Between the dirt bin and the fan of a robot vacuum cleaner, air must cross a short, low space. This piece is the channel. Datum: fan axis at the top face of the fan's cover, forward toward the bin.

- Fan cover: flat ABS that extends forward under the channel and ends 45.3 ahead, with a 28 mm inlet on the axis and two 1.4 holes 42.8 ahead, at 30.7 to each side.
- Bin outlet: centre 49.2 ahead and 7.2 up. Its face leans 12°, the top toward the fan.
- A foam gasket, 63 × 23 with a 52 × 12 window, lies on this piece, 3.5 from the outlet's face. All of it needs backing.
- A circuit board lies 18.7 above the cover. The head of one of its screws hangs 1.8 below it, 29 ahead and 22 to the right.
- Suction: 1.6 kPa.
- With the bin out, a 12 mm test finger must not reach the impeller.
- Yearly need: 100,000.

The fan's cover can serve as the channel's floor, so this is a hood, open below, that moulds simply. ABS welds to the ABS cover. Two 1.2 pegs drop into the cover's holes and locate it for welding. A flat rim would melt unevenly in an ultrasonic weld and could leak, so a ridge that melts first runs along the middle of the rim, down both sides and round the inlet. It is 0.4 high and 0.8 wide at its foot. The pegs are 1.5 long, so they are already 1.1 deep in their holes when the ridge touches the cover. Spread over the 1.8 rim, the melt is a film of about 0.1.

In plan it narrows from 64 at the mouth to a 19 radius round the inlet. The roof is 16.2 up, and the weld's film lifts it by about 0.1, which leaves 2.4 under the board and 0.6 under its screw's head. With 1.8 walls there is 14.4 of height inside. The load is small: 1.6 kPa on the roof's 29 cm² is about 5 N.

The mouth ends in a flange that leans 12° like the bin's outlet. It is 64 × 23.6, so it reaches above the roof and below the rim and backs the whole gasket. Its window matches the gasket's.

Five upright bars, 1.4 thick and 10 apart, stand behind the window. The widest gap, beside the outer bars, is under 10, so the 12 mm finger stays out. The mould's halves meet in the window, so it needs no slide.

CAD program (CadQuery, mm):

```python
"""Intake. Its mouth has a leaning flange that backs the whole gasket.
The origin is on the fan's axis, 47.8 below the top face of the fan's cover; forward is -y turned 30 degrees toward +x."""

import math
import cadquery as cq

DRAFT = 0.6
PIN_DRAFT = 0.5
Z_DECK = 73
Z_INSIDE = 18.2
BIN_HALF = 43.5
GASKET_GAP = 3.5
OUTLET, Z_OUTLET, OUTLET_Y, OUTLET_LEAN = (55, 15), 55, 55.8, 12  # the collar's face leans, so it meets the gasket only in the last 7 of the bin's way
FAN_Y = 105
FAN_TURN = -30
Z_SCROLL, Z_INTAKE, INTAKE_HALF, INTAKE_Y = (32, 46), 64, 32, 59.7
FAN_T = 1.8
GRILLE_PITCH = 10
RIDGE_W, RIDGE_H, RIDGE_LEAN = 0.8, 0.4, 40  # the weld's energy director: its foot, its height and the lean of its sides

SIDES = (1, -1)  # the robot's left and right
LEAN = math.radians(OUTLET_LEAN)
COLLAR = cq.Plane(origin=(0, OUTLET_Y, Z_OUTLET), xDir=(1, 0, 0), normal=(0, math.cos(LEAN), -math.sin(LEAN)))


def level(z, up=1):
    """A workplane at height z that faces up (1) or down (-1); its y is the robot's either way."""
    return cq.Workplane(cq.Plane(origin=(0, 0, z), xDir=(up, 0, 0), normal=(0, 0, up)))


def frame_seal(w, h, r, border):
    """A seal's outline and its window."""
    return [(less - w / 2, w / 2 - less, less - h / 2, h / 2 - less, max(r - less, 1)) for less in (0, border)]


GASKET = frame_seal(OUTLET[0] + 8, OUTLET[1] + 8, 3, 5.5)


def intake_outline(less, z, up=1):
    """In the robot's frame, at height z: from the bin's outlet to round the inlet."""
    mouth = INTAKE_Y - 3 * bool(less)
    x, y = INTAKE_HALF - 4, INTAKE_Y + 4
    r_inlet, r = 19 - less, 4 - less
    # the direction in which the taut line between the arcs faces
    a = math.acos((r_inlet - r) / math.hypot(x, FAN_Y - y)) - math.atan2(FAN_Y - y, x)
    inlet_x, inlet_y = r_inlet * math.cos(a), FAN_Y + r_inlet * math.sin(a)
    end_x, end_y = x + r * math.cos(a), y + r * math.sin(a)
    mid_x, mid_y = x + r * math.cos(a / 2), y + r * math.sin(a / 2)
    return (
        level(z, up)
        .moveTo(-x - r, mouth)
        .lineTo(x + r, mouth)
        .lineTo(x + r, y)
        .threePointArc((mid_x, mid_y), (end_x, end_y))
        .lineTo(inlet_x, inlet_y)
        .threePointArc((0, FAN_Y + r_inlet), (-inlet_x, inlet_y))
        .lineTo(-end_x, end_y)
        .threePointArc((-mid_x, mid_y), (-x - r, y))
        .close()
    )


INTAKE_PINS = [
    cq.Location((s * (INTAKE_HALF - FAN_T / 2 - 0.4), INTAKE_Y + 2.5, 0), (0, 0, 1), FAN_TURN) for s in SIDES
]

z, high, window = Z_SCROLL[1] + FAN_T, GASKET[0][3], GASKET[1]
low, top = [COLLAR.toWorldCoords((0, s * (high + 0.3), GASKET_GAP)) for s in SIDES]
middle, back = (low.z + top.z) / 2, INTAKE_Y + (Z_INTAKE - z) * math.tan(LEAN)

intake = intake_outline(0, z).extrude(Z_INTAKE - z, taper=DRAFT)
intake = intake.cut(intake_outline(FAN_T, z).extrude(Z_INTAKE - FAN_T - z, taper=DRAFT))

# a ridge along the middle of the rim, which melts into the fan's cover
ridge_in = RIDGE_H * math.tan(math.radians(RIDGE_LEAN))
ridge = intake_outline((FAN_T - RIDGE_W) / 2, z, -1).extrude(RIDGE_H, taper=RIDGE_LEAN)
ridge = ridge.cut(
    intake_outline((FAN_T + RIDGE_W) / 2 - 2 * ridge_in, z - 2 * RIDGE_H).extrude(3 * RIDGE_H, taper=RIDGE_LEAN)
)

beyond = cq.Workplane(COLLAR).workplane(offset=GASKET_GAP).rect(200, 200).extrude(100)
pins = level(z - 1.5).pushPoints(INTAKE_PINS).circle(0.6).extrude(2.5)
intake = intake.union(ridge).intersect(beyond).union(pins)

# the flange is as wide as the intake, and its ends have draft both ways from z
width = (
    level(z)
    .center(0, FAN_Y / 2)
    .rect(2 * INTAKE_HALF, FAN_Y)
    .extrude(Z_DECK - z, taper=DRAFT)
    .union(
        level(z, -1)
        .center(0, FAN_Y / 2)
        .rect(2 * INTAKE_HALF, FAN_Y)
        .extrude(z - Z_INSIDE, taper=DRAFT)
    )
)
flange = (
    cq.Workplane("YZ")
    .polyline([
        (low.y, low.z), (INTAKE_Y - 0.05, low.z), (INTAKE_Y, z),
        (back, Z_INTAKE), (back - 0.05, top.z), (top.y, top.z),
    ])
    .close()
    .extrude(BIN_HALF, both=True)
    .intersect(width)
)
opening = (
    cq.Workplane("XZ", origin=(0, back, middle))
    .rect(2 * window[1], 2 * window[3])
    .extrude(back - low.y)
    .edges("|Y")
    .fillet(window[4])
)

# bars that keep a finger from the impeller when the bin is out
bars = (
    level(Z_INTAKE - FAN_T, -1)
    .center(0, back + 2.4)
    .rarray(GRILLE_PITCH, 1, 5, 1)
    .rect(1.4, 6)
    .extrude(Z_INTAKE - FAN_T - z, taper=PIN_DRAFT)
)

part = intake.union(flange).cut(opening).union(bars)

# from the robot's frame to the fan's
part = part.translate((0, -FAN_Y, 0)).rotate((0, 0, 0), (0, 0, 1), -FAN_TURN)

result = cq.Workplane(obj=part.val().fix())
```
